Closes the rear of a stepper motor and carries its brake. Depths run back from the stator's face; angles run counterclockwise from the right, seen from behind with the plug on top.

- Stator: 35 mm bore; four M3 tie screws at radius 27.8 mm, 24° off the centre lines.
- Bearing: 22 × 6 mm, at 3 to 9 mm, then 1.05 mm of shim and washer; 33 N; its seat true to the spigot in the stator's bore within 0.02 mm.
- Winding: 10.8 mm deep, from radius 18.4 to 25.2 mm, flattened to 24.7 mm from the axis at each tie screw. Its 5.9 × 8.8 mm header reaches 18.5 mm at radius 21.5 mm, −17.5°.
- D-sub on top, centred at 18.5 mm: rear shell 19.3 × 10.7 mm, 1 mm O-ring, M3 studs 25 mm apart.
- Brake flange: 49.95 mm round, at 26.5 mm, M3 screws on a 30 mm square.
- Brake housing: 56.8 mm square, at 28 mm, M3 screws at 47.6 × 29 mm.

Leads, 1.1 and 1.3 mm thick, must stay off the shaft. IP54; 6,000 a year.

Bearing seat, bulkhead, plug wall and brake mounts in one A380 die casting save a sealed joint between them.

The 34.98 mm spigot and the 22 mm H6 seat are turned in one chucking, which holds the 0.02 mm. The spigot's play in the bore can add up to 0.015 mm of offset. The seat ends at 10.05 mm, deep enough for bearing, shim and washer.

A bulkhead from 11.8 to 14 mm separates winding and leads, with a 6.8 × 11.6 mm opening for the header. Behind it a collar round the shaft, 17.4 mm in diameter at its end, reaches 25.5 mm and keeps the leads away: the 1 mm left to the brake is less than a lead's thickness.

The plug's window is 20 × 11.4 mm. Its gland is 0.8 mm wide, so the 1 mm O-ring is squeezed by a fifth. The post holes are blind, to let no water in.

Four pillars run into the wall and carry the brake's screws. A 50 mm recess, 1.5 mm deep, centres its flange.

The part in CadQuery (millimetres):

```python
"""Rear cap. Bearing cap and plug housing in one; z runs back from the face that bears on the stator."""

import math
import cadquery as cq

FRONT_L = 12
STACK_L = 30
REAR_L = 28
STACK_END = FRONT_L + STACK_L
BODY = 56.8
RECESS_AT = 19.1
RECESS_R = 5
EDGE_R = 3
STOCK = 0.4  # for machining
DRAFT_OUT = 1.5
DRAFT_IN = 3
CAST_R = 0.8
REAR_PARTING = 12
SPIGOT_D = 34.98  # in the stator bore
SPIGOT_H = 1
SPIGOT_BORE = 32.4
SPIGOT_CAST_D = 35.5
SPIGOT_RELIEF = 0.3
LEAD_IN = 0.3
COIL_ROOM_D = 51.6
COIL_ROOM_FLATS = 50.8  # between the tie screws' walls
REAR_FLOOR, REAR_GROOVE = 11.8, 10.5
BOSS_D = 26.4
BOSS_AT = 2.5
SEAT_D = 22.006  # 22 H6
BULKHEAD_END = 14
SHAFT_WAY_D = 15
PLUG_ROOM_D = 49.2
GUARD_D, GUARD_END = 17.4, 25.5  # the collar that keeps the leads off the shaft
PILLAR_D, PILLAR_WEB, PILLAR_ROOT_R = 7, 3, 0.6
BRAKE_SEAT_D = 50
BRAKE_SEAT_H = 1.5
HEADER_WAY = (6.8, 11.6, 2.2)  # through the bulkhead: width, length and corner
HEADER_WAY_AT = REAR_FLOOR - 1
WINDOW_PLAY, WINDOW_DEPTH = 0.35, 7  # round the plug's rear shell: 20 x 11.4
GLAND_W = 0.8
GLAND_H = 1.4
M3 = 3
M3_CORE = 2.5
M3_FREE = 3.4
THREAD_DEPTH = 7.5
CORE_DEPTH = 9
POST_THREAD_DEPTH, POST_CORE_DEPTH = 5.3, 6.1  # blind, so that no water gets in
TIE_R = 27.8
TIE_ANGLE = 24
HOUSING_SCREWS = (47.6, 29)  # pitch across and up
BRAKE_PITCH = 30
BORE_D = 35
BEARING_W = 6
REAR_BEARING_AT = STACK_END + 3
SHIM_T = 0.5
WAVE_T = 0.25
END_FLOAT = 0.3  # a push on the shaft lays the washer flat, with the rotor still 0.7 off the rear spigot
WAVE_ROOM = WAVE_T + END_FLOAT
REAR_SEAT = REAR_BEARING_AT + BEARING_W + SHIM_T + WAVE_ROOM - STACK_END
HEADER_R = 21.5
HEADER_ANGLE = -17.5
PLUG_AT = 60.5
SHELL_W, SHELL_DEPTH, SHELL_CORNER, SHELL_SLANT = 16.9, 8.3, 2.2, 10
REAR_SHELL = 1.2
POST_PITCH = 25
PLUG_FACE = cq.Plane(origin=(0, BODY / 2, PLUG_AT - STACK_END), xDir=(-1, 0, 0), normal=(0, 1, 0))  # on the rear cap
CORE_MOUTH = -SPIGOT_H - 2 * STOCK


def lean(run, angle):
    return run * math.tan(math.radians(angle))


def turned(*points):
    """A section of (radius, z) corners, revolved about z."""
    return cq.Workplane("XZ").polyline(points).close().revolve(360, (0, 0, 0), (0, 1, 0))


def body_block():
    """The square of the body, its corners recessed for the mounting screws."""
    inner = RECESS_AT + 1
    return (
        cq.Workplane("XY").rect(BODY, 2 * RECESS_AT).extrude(REAR_L)
        .union(cq.Workplane("XY").rect(2 * RECESS_AT, BODY).extrude(REAR_L))
        .edges("|Z and (<X or >X or <Y or >Y)").fillet(EDGE_R)
        .edges("|Z").edges(cq.selectors.BoxSelector((-inner, -inner, -1), (inner, inner, REAR_L + 1))).fillet(RECESS_R)
    )


def cored_ring(inside, outside, floor):
    """A ring-shaped pocket, open toward the stator, with these diameters at its mouth."""
    return turned(
        *[(inside / 2 + lean(z, DRAFT_OUT), z) for z in (floor, CORE_MOUTH)],
        *[(outside / 2 - lean(z, DRAFT_IN), z) for z in (CORE_MOUTH, floor)],
    ).faces(">Z").edges().fillet(CAST_R)


def coil_room():
    """The coil room with a flat at each tie screw."""
    width = COIL_ROOM_FLATS - 2 * lean(CORE_MOUTH, DRAFT_IN)
    flats = (
        cq.Workplane("XY", origin=(0, 0, CORE_MOUTH)).transformed(rotate=(0, 0, TIE_ANGLE))
        .rect(width, width).extrude(GUARD_END - CORE_MOUTH, taper=DRAFT_IN)
    )
    return cored_ring(SPIGOT_CAST_D, COIL_ROOM_D, REAR_FLOOR).intersect(flats)


def bearing_seat():
    """The bearing seat with its lead-in, and the shaft's way."""
    over_groove, bore = (BOSS_D + SPIGOT_BORE) / 4, SEAT_D / 2
    return turned(
        (0, CORE_MOUTH), (over_groove, CORE_MOUTH), (over_groove, BOSS_AT),
        (bore + LEAD_IN, BOSS_AT), (bore, BOSS_AT + LEAD_IN), (bore, REAR_SEAT),
        (SHAFT_WAY_D / 2 - lean(STOCK, DRAFT_IN), REAR_SEAT),
        (SHAFT_WAY_D / 2 - lean(GUARD_END - REAR_SEAT + STOCK, DRAFT_IN), GUARD_END), (0, GUARD_END),
    )


def corners(across, up):
    return [(x, y) for x in (-across / 2, across / 2) for y in (-up / 2, up / 2)]


def rear_cap_threads():
    """Mouths of the M3 holes for the tie, housing and brake screws and for the posts, with thread and core depths."""
    front = cq.Plane(origin=(0, 0, 0), xDir=(1, 0, 0), normal=(0, 0, -1))
    rear = cq.Plane(origin=(0, 0, REAR_L), xDir=(1, 0, 0), normal=(0, 0, 1))
    brake = cq.Plane(origin=(0, 0, REAR_L - BRAKE_SEAT_H), xDir=(1, 0, 0), normal=(0, 0, 1))
    angles = [math.radians(-TIE_ANGLE + 90 * i) for i in range(4)]
    ties = [(TIE_R * math.cos(a), TIE_R * math.sin(a)) for a in angles]
    return [
        (front, ties, THREAD_DEPTH, CORE_DEPTH),
        (rear, corners(*HOUSING_SCREWS), THREAD_DEPTH, CORE_DEPTH),
        (brake, corners(BRAKE_PITCH, BRAKE_PITCH), THREAD_DEPTH, CORE_DEPTH),
        (PLUG_FACE, [(-POST_PITCH / 2, 0), (POST_PITCH / 2, 0)], POST_THREAD_DEPTH, POST_CORE_DEPTH),
    ]


def d_shape(grow, depth):
    """A pocket round the inside of the plug's shell, its wide side toward the rear."""
    wide = SHELL_W / 2 - SHELL_CORNER + lean(SHELL_CORNER, 45 + SHELL_SLANT / 2)
    narrow, half = wide - lean(SHELL_DEPTH, SHELL_SLANT), SHELL_DEPTH / 2
    return (
        cq.Workplane(PLUG_FACE)
        .polyline([(-narrow, -half), (narrow, -half), (wide, half), (-wide, half)]).close()
        .offset2D(grow, "intersection")
        .extrude(-depth)
        .edges("|Y").fillet(SHELL_CORNER + grow)
    )


# room for the plug's cups and the leads, round the shaft's guard
end = REAR_L + STOCK
room = turned(
    (0, GUARD_END), (GUARD_D / 2, GUARD_END), (GUARD_D / 2 + lean(GUARD_END - BULKHEAD_END, DRAFT_IN), BULKHEAD_END),
    (PLUG_ROOM_D / 2 - lean(end - BULKHEAD_END, DRAFT_IN), BULKHEAD_END), (PLUG_ROOM_D / 2, end), (0, end),
).faces("<Z").edges().fillet(CAST_R)

# pillars that carry the brake, run into the wall
pillar_w = PILLAR_D + 2 * lean(end - REAR_PARTING, DRAFT_IN)
pillars = (
    cq.Workplane("XY", origin=(0, 0, REAR_PARTING))
    .polarArray(BRAKE_PITCH * math.cos(math.radians(45)) + PILLAR_WEB / 2, 45, 360, 4)
    .slot2D(PILLAR_WEB + pillar_w, pillar_w)
    .extrude(end - BRAKE_SEAT_H - REAR_PARTING, taper=DRAFT_IN)
)
room_walls = room.val().Shells()[0]


def at_pillar_root(edge):
    """Whether an edge lies where a pillar meets the walls or floor of the room."""
    middle = cq.Vertex.makeVertex(*edge.positionAt(0.5).toTuple())
    return room_walls.distance(middle) < 0.002 and pillars.val().distance(middle) < 0.002


cap = body_block().cut(room).union(pillars).edges().filter(at_pillar_root).fillet(PILLAR_ROOT_R)

# stator face with spigot, coil room and bearing seat
spigot = (
    cq.Workplane("XY", origin=(0, 0, -SPIGOT_H)).circle(SPIGOT_D / 2).extrude(SPIGOT_H)
    .faces("<Z").edges().chamfer(LEAD_IN)
)
relief = cq.Workplane("XY").circle((BORE_D + COIL_ROOM_D) / 4).circle(SPIGOT_D / 2).extrude(SPIGOT_RELIEF)
cap = (
    cap.union(spigot)
    .cut(relief)
    .cut(coil_room())
    .cut(cored_ring(BOSS_D, SPIGOT_BORE, REAR_GROOVE))
    .cut(bearing_seat())
)

# the brake's seat
seat, seat_floor = BRAKE_SEAT_D / 2, REAR_L - BRAKE_SEAT_H
cap = cap.cut(turned((0, seat_floor), (seat, seat_floor), (seat, REAR_L - LEAD_IN), (seat + LEAD_IN, REAR_L), (0, REAR_L)))

# the plug's window, and the O-ring's gland with its lead-in
cap = cap.cut(d_shape(REAR_SHELL + WINDOW_PLAY, WINDOW_DEPTH)).cut(d_shape(REAR_SHELL + GLAND_W, GLAND_H))
cap = cap.newObject(cap.faces(">Y").val().innerWires()[0].Edges()).chamfer(LEAD_IN)

way_w, way_l, way_r = HEADER_WAY
header_way = (
    cq.Workplane("XY", origin=(0, 0, HEADER_WAY_AT)).transformed(rotate=(0, 0, HEADER_ANGLE))
    .center(HEADER_R, 0).rect(way_w, way_l).extrude(REAR_L)
    .edges("|Z").fillet(way_r)
)
cap = cap.cut(header_way)

for plane, spots, thread, core in rear_cap_threads():
    cap = (
        cap.copyWorkplane(cq.Workplane(plane))
        .pushPoints(spots).cskHole(M3, M3_FREE, 90, thread)
        .pushPoints(spots).hole(M3_CORE, core)
    )

result = cap
```
